This plate carries a dispenser's upright unit along a beam. Origin: midway between the two rails on the beam's seat; x along, y up, z outward.
- Four rail blocks, 42 × 32, centred at x ±31, y ±35, tops at z 16; M3 threads 20 × 25 apart, 4 deep. The lower blocks' inner sides (y −19) are the reference.
- Belt, wheels and screws reach z 21.8 near y 0. The belt clamp's top is at z 24, with M3 threads at x ±13, y 14.5.
- End buffers meet the plate at x ±46.
- The upright unit joins below at y −53 (M4 at x −35, 0, 35, z 24) and in front at z 32 (M5 at x ±26, y 75).
- A chain bracket sits behind: M4 at x ±7, y 70. Home flag on the left end: M3 at y 42 and 53, z 21.5.
- A fixed cover starts at z 34.

Load: 90 N, tipping forward with 9 N m about the blocks' tops. 100 a year.

The neighbours leave z 16 to 34. I use a 16 mm plate of 6061-T6, 92 × 134 mm, which stops 2 mm short of the cover.

The tipping moment is small for the blocks: 9 N m over 70 mm between the rails is 129 N, or 64 N a block. Straightness matters more, so a rib 4 mm wide stands 2 mm proud of the underside and bears on the lower blocks' inner sides. It squares the plate to the rail without a gauge.

A channel 8 mm deep runs the full length, 34 mm wide beside the rib. It clears the tallest belt part by 2.2 mm and seats the belt clamp.

Sixteen M3 screws have heads sunk 3.5 mm, so that 16 mm screws reach 3.5 mm into the blocks' 4 mm threads. The plate is milled in two set-ups; the holes in its edges are drilled in a jig. It is anodised.

CAD program (FreeCAD, mm):

```python
"""X carriage."""

import FreeCAD as App
import Part
from FreeCAD import Vector

GAUGE = 35
RAIL_15 = dict(top=16, block_w=32, bx=20, by=25)
BLOCK_PITCH, CARRIAGE_L, CARRIAGE_T, CHANNEL_W, CHANNEL_Z = 62, 92, 16, 38, 24
RIB_W = 4
RIB_H = 2
CARRIAGE_Z = RAIL_15["top"]
CARRIAGE_TOP = CARRIAGE_Z + CARRIAGE_T
BLOCK_SCREW_X = 13
BLOCK_SCREW_Y = 14.5
FLAG_HOLES = (7, 18)
FLAG_HOLE_Z = 4.5
FLAG_Z = 17
BEAM_Z = 376
SPACER_ZS = (445, 457)
SPACER_SCREW_X = 26
X_BRACKET_SCREWS = (7, 446)
Z_BOTTOM = 311
Z_SILL = Z_BOTTOM + 12
SILL_XS = (-35, 0, 35)
THREAD = {3: 0.5, 4: 0.7, 5: 0.8, 6: 1, 8: 1.25}
CLEAR = {3: 3.4, 4: 4.5, 5: 5.5, 6: 6.6, 8: 9}
COUNTERBORE = {3: 6, 4: 8, 5: 10, 6: 11}
UP = Vector(0, 0, 1)
DOWN = Vector(0, 0, -1)
RIGHT = Vector(1, 0, 0)
BACK = Vector(0, 1, 0)


def both(v):
    return (-v, v)


def mid(pair):
    return (pair[0] + pair[1]) / 2


def grid(xs, ys, z):
    """Every point that the given x and y values make at height z."""
    return [Vector(x, y, z) for x in xs for y in ys]


def around(centre, dxs, dys):
    return [centre + d for d in grid(dxs, dys, 0)]


def block(xs, ys, zs):
    return Part.makeBox(xs[1] - xs[0], ys[1] - ys[0], zs[1] - zs[0], Vector(xs[0], ys[0], zs[0]))


def hole(body, kind, size, points, way, depth, sink=0):
    """Holes in body from the points along way. clear and tapped take a thread size."""
    d = CLEAR[size] if kind == "clear" else size
    for p in points:
        body = body.cut(Part.makeCylinder(d / 2, depth, p, way))
        if sink:
            body = body.cut(Part.makeCylinder(COUNTERBORE[size] / 2, sink, p, way))
        if kind == "tapped":
            body = body.cut(Part.makeCylinder((size - THREAD[size]) / 2, depth + 3 * THREAD[size], p, way))
    return body


BLOCKS = grid(both(BLOCK_PITCH / 2), both(GAUGE), CARRIAGE_TOP)
BLOCK_SCREWS = [p for centre in BLOCKS for p in around(centre, both(RAIL_15["bx"] / 2), both(RAIL_15["by"] / 2))]
FLAG_SCREWS = grid([-CARRIAGE_L / 2], [GAUGE + y for y in FLAG_HOLES], FLAG_Z + FLAG_HOLE_Z)


def slide_carriage(ys):
    body = block(both(CARRIAGE_L / 2), ys, (CARRIAGE_Z, CARRIAGE_TOP))
    body = body.cut(block(both(CARRIAGE_L / 2), both(CHANNEL_W / 2), (CARRIAGE_Z, CHANNEL_Z)))
    datum = RAIL_15["block_w"] / 2 - GAUGE
    rib = block(both(CARRIAGE_L / 2), (datum, datum + RIB_W), (CARRIAGE_Z - RIB_H, CHANNEL_Z))
    body = body.fuse(rib).removeSplitter()
    body = hole(body, "clear", 3, BLOCK_SCREWS, DOWN, CARRIAGE_T, sink=3.5)
    body = hole(body, "clear", 3, grid(both(BLOCK_SCREW_X), [BLOCK_SCREW_Y], CARRIAGE_TOP), DOWN, CARRIAGE_TOP - CHANNEL_Z, sink=3.5)
    return hole(body, "tapped", 3, FLAG_SCREWS, RIGHT, 6)


carriage = slide_carriage((Z_SILL - BEAM_Z, SPACER_ZS[1] - BEAM_Z))
carriage = hole(carriage, "clear", 5, grid(both(SPACER_SCREW_X), [mid(SPACER_ZS) - BEAM_Z], CARRIAGE_TOP), DOWN, CARRIAGE_T)
carriage = hole(carriage, "tapped", 4, grid(both(X_BRACKET_SCREWS[0]), [X_BRACKET_SCREWS[1] - BEAM_Z], CARRIAGE_Z), UP, 10)
carriage = hole(carriage, "tapped", 4, grid(SILL_XS, [Z_SILL - BEAM_Z], CARRIAGE_Z + CARRIAGE_T / 2), BACK, 10)

result = carriage
Part.show(result)
```
